A small camera housing needs its open back closed. Take the plane of the opening as z = 0, with the inside at negative z, centred, y up.

- The housing's outline is 30.4 x 29 mm with 2.2 mm corners. Its opening is 26.4 x 25 mm with 1 mm corners.
- A connector 20.8 mm wide fills the top of the opening up to z = -0.6. A ribbon leaves over it through a 19 mm wide slot in the top wall.
- Two screw heads, 3.8 mm across, reach z = -1.8 at (10.5, 2.5) and (-10.5, -10).
- An arm grips the housing from behind. Its crossbar, 12 mm high, comes to rest on this part across the middle. Its two jaws slide past the sides, each with a rib at y = 0 that is 5 mm wide and 0.7 high with 45° flanks.
- Up to 2.5 mm may stand behind the opening.
- It must lift off for a change of ribbon. Make 50 a year, for indoor use.

The crossbar already presses on the back, so the lid needs only to be located sideways. It is a 1.8 mm plate with a lip and no fasteners.

The lip measures 26 x 24.6 mm outside, which leaves 0.2 mm all round in the opening. It is 1.4 mm deep and so stops 0.4 mm above the screw heads. A 22 mm wide gap through it clears the connector by 0.6 mm on each side and keeps the ribbon's way free. What remains is a strip of lip along each side.

A groove in each side edge, 5.2 mm wide and 0.9 deep, lets the jaws' ribs pass. The gap runs the full height and the grooves sit in the middle, so the lid fits either way up.

PLA is printed with the outer face on the bed and the lip upward, which needs no support.

CAD program (FreeCAD, mm):

```python
"""Camera lid. Its inner face is z = 0, and the lip hangs below. It fits either way up, and the arm's crossbar keeps it shut."""

import FreeCAD as App
import Part
from FreeCAD import Vector

FIT = 0.2  # room beside what is pushed into a print
SOCKET_W = 20.8
BOX_W = 30.4
BOX_H = 29
BOX_CORNER = 2.2
LID_T = 1.8
LID_EDGE = 1
BOX_WALL = 2
ROOM_CORNER = 1
ROOM_W, ROOM_H = BOX_W - 2 * BOX_WALL, BOX_H - 2 * BOX_WALL
SEAM = 0.3  # chamfer where the lid meets the housing
LIP_T, LIP_H, LIP_X, LIP_Y = 1.2, 1.4, ROOM_W / 2 - FIT, ROOM_H / 2 - FIT  # the lid's lip
RIB_W = 5
GROOVE_W = RIB_W + FIT
GROOVE_DEPTH = 0.9


def centred_box(width, height, thickness, z=0, corner=0):
    """A box centred on the z axis, from z upward, with its upright edges rounded to corner."""
    box = Part.makeBox(width, height, thickness, Vector(-width / 2, -height / 2, z))
    if corner:
        upright = [e for e in box.Edges if abs(e.CenterOfMass.z - z - thickness / 2) < 1e-4]
        box = box.makeFillet(corner, upright)
    return box


def key_outline(face, width, depth):
    """A jaw's rib or the box's groove on each side, from x = +-face inward. Its flanks slope 45 degrees, and print without support."""
    points = [
        Vector(face, -width / 2, 0),
        Vector(face, width / 2, 0),
        Vector(face - depth, width / 2 - depth, 0),
        Vector(face - depth, depth - width / 2, 0),
    ]
    outline = Part.Face(Part.makePolygon(points + points[:1]))
    return Part.makeCompound([outline, outline.rotated(Vector(0, 0, 0), Vector(0, 0, 1), 180)])


lid = centred_box(BOX_W, BOX_H, LID_T, corner=BOX_CORNER)
lid = lid.makeFillet(LID_EDGE, [e for e in lid.Edges if abs(e.CenterOfMass.z - LID_T) < 1e-4])
lid = lid.makeChamfer(SEAM, [e for e in lid.Edges if abs(e.CenterOfMass.z) < 1e-4])

# grooves for the jaws' ribs
lid = lid.cut(key_outline(BOX_W / 2, GROOVE_W, GROOVE_DEPTH).extrude(Vector(0, 0, LID_T)))

# lip, open over the camera's connector
lip = centred_box(2 * LIP_X, 2 * LIP_Y, LIP_H, -LIP_H, ROOM_CORNER)
lip = lip.cut(centred_box(2 * (LIP_X - LIP_T), 2 * (LIP_Y - LIP_T), LIP_H, -LIP_H))
lip = lip.cut(centred_box(SOCKET_W + LIP_T, BOX_H, LIP_H, -LIP_H))

result = lid.fuse(lip).removeSplitter()
Part.show(result)
```
